- Inside a vertical pipe, this part holds down a packed bed and lets the cleaned gas out upward.
- The pipe's bore is 134.2 mm, with the usual variation of pipe.
- Heights run from the top of the felt that covers the bed. The felt must be backed nearly to the wall.
- The part has to be fixed to the pipe. Welding heat harms felt, so any weld must be at least 35 mm above it.
- A cap is welded on later at 55 mm; stay below 50 mm.
- The packing pushes up with 300 N, evenly spread.
- Granules start at 2.4 mm. Gas is helium at 5 g/s.
- Make 2,000 a year with standard tooling.

Fixing the rim directly would put the welds on the felt. Instead, four tabs rise from the plate and carry the fixing points to 44 mm.

The piece is 2 mm DC01, punched on a turret and bent on a brake. The disc is 131.7 mm across, so it backs the felt to 1.25 mm from the wall.

Each tab is 10 mm wide with a 40 mm straight length. It is bent 88 degrees, not 90, so it leans outward and its tip's corners reach the wall. Each tab's 75 N acts 5.4 mm outside the start of its bend, and bends it there with 75 x 5.4 / 6.7 = 60 MPa.

Slots 2 mm wide beside each tab let it bend without tearing the disc. The felt is not backed in these notches, which is the price of one-piece tabs.

Holes of 2 mm at 4.5 mm pitch stop granules. Their centres stay within a 55 mm radius, clear of the bends.

The part in FreeCAD (millimetres):

```python
"""Upper plate. A perforated plate with four tabs bent up from its rim."""

import math

import FreeCAD as App
import Part
from FreeCAD import Vector

SHELL_D = 141
SHELL_WALL = 3.4  # 57 MPa hoop stress at 28 bar
SHELL_BORE = SHELL_D - 2 * SHELL_WALL
PLATE_T = 2  # 55 MPa with the packing force spread over it
UPPER_PLATE_D = SHELL_BORE - 2.5  # enters the smallest pipe, and backs the felt out to the wall
PERF_D, PERF_PITCH, PERF_FIELD_R = 2, 4.5, 55  # the smallest granule is 2.4
TAB_ANGLES = range(45, 360, 90)
TAB_W, TAB_L, TAB_BEND, TAB_BEND_R = 10, 40, 88, 2  # the tips lean on the wall, and are tacked far from the felt
TAB_ROOT = UPPER_PLATE_D / 2 - TAB_BEND_R - PLATE_T - 0.35  # the bends lie inside the rim
RELIEF_ROOT, RELIEF_W = TAB_ROOT - PLATE_T / 2, PLATE_T
PERFORATIONS = [
    (x, y) for row in range(-15, 16) for col in range(-15, 16)
    if math.hypot(x := (col + row % 2 / 2) * PERF_PITCH,
                  y := row * PERF_PITCH * math.cos(math.radians(30))) < PERF_FIELD_R]
Z_AXIS = Vector(0, 0, 1)


def bend_point(radius, angle):
    """Point on the bend, at an angle from where it leaves the plate."""
    a = math.radians(angle)
    return Vector(TAB_ROOT + radius * math.sin(a), -TAB_W / 2,
                  PLATE_T + TAB_BEND_R - radius * math.cos(a))


def around(shape):
    """Copies of a shape at the tab angles."""
    return [shape.rotated(Vector(0, 0, 0), Z_AXIS, angle) for angle in TAB_ANGLES]


inner_r, outer_r = TAB_BEND_R, TAB_BEND_R + PLATE_T
bend = math.radians(TAB_BEND)
rise = Vector(math.cos(bend), 0, math.sin(bend)) * TAB_L
outer_root = Vector(RELIEF_ROOT, -TAB_W / 2, 0)
inner_root = Vector(RELIEF_ROOT, -TAB_W / 2, PLATE_T)
outer_start, outer_end = bend_point(outer_r, 0), bend_point(outer_r, TAB_BEND)
inner_start, inner_end = bend_point(inner_r, 0), bend_point(inner_r, TAB_BEND)
profile = Part.Wire([
    Part.LineSegment(outer_root, outer_start).toShape(),
    Part.Arc(outer_start, bend_point(outer_r, TAB_BEND / 2), outer_end).toShape(),
    Part.LineSegment(outer_end, outer_end + rise).toShape(),
    Part.LineSegment(outer_end + rise, inner_end + rise).toShape(),
    Part.LineSegment(inner_end + rise, inner_end).toShape(),
    Part.Arc(inner_end, bend_point(inner_r, TAB_BEND / 2), inner_start).toShape(),
    Part.LineSegment(inner_start, inner_root).toShape(),
    Part.LineSegment(inner_root, outer_root).toShape(),
])
tab = Part.Face(profile).extrude(Vector(0, TAB_W, 0))

relief_width = TAB_W + 2 * RELIEF_W
relief = Part.makeBox(TAB_L, relief_width, PLATE_T, Vector(RELIEF_ROOT, -relief_width / 2, 0))

plate = Part.makeCylinder(UPPER_PLATE_D / 2, PLATE_T)
plate = plate.cut(around(relief))
plate = plate.fuse(around(tab)).removeSplitter()
holes = [Part.makeCylinder(PERF_D / 2, PLATE_T + 2, Vector(x, y, -1)) for x, y in PERFORATIONS]
plate = plate.cut(holes)

result = plate
Part.show(result)
```
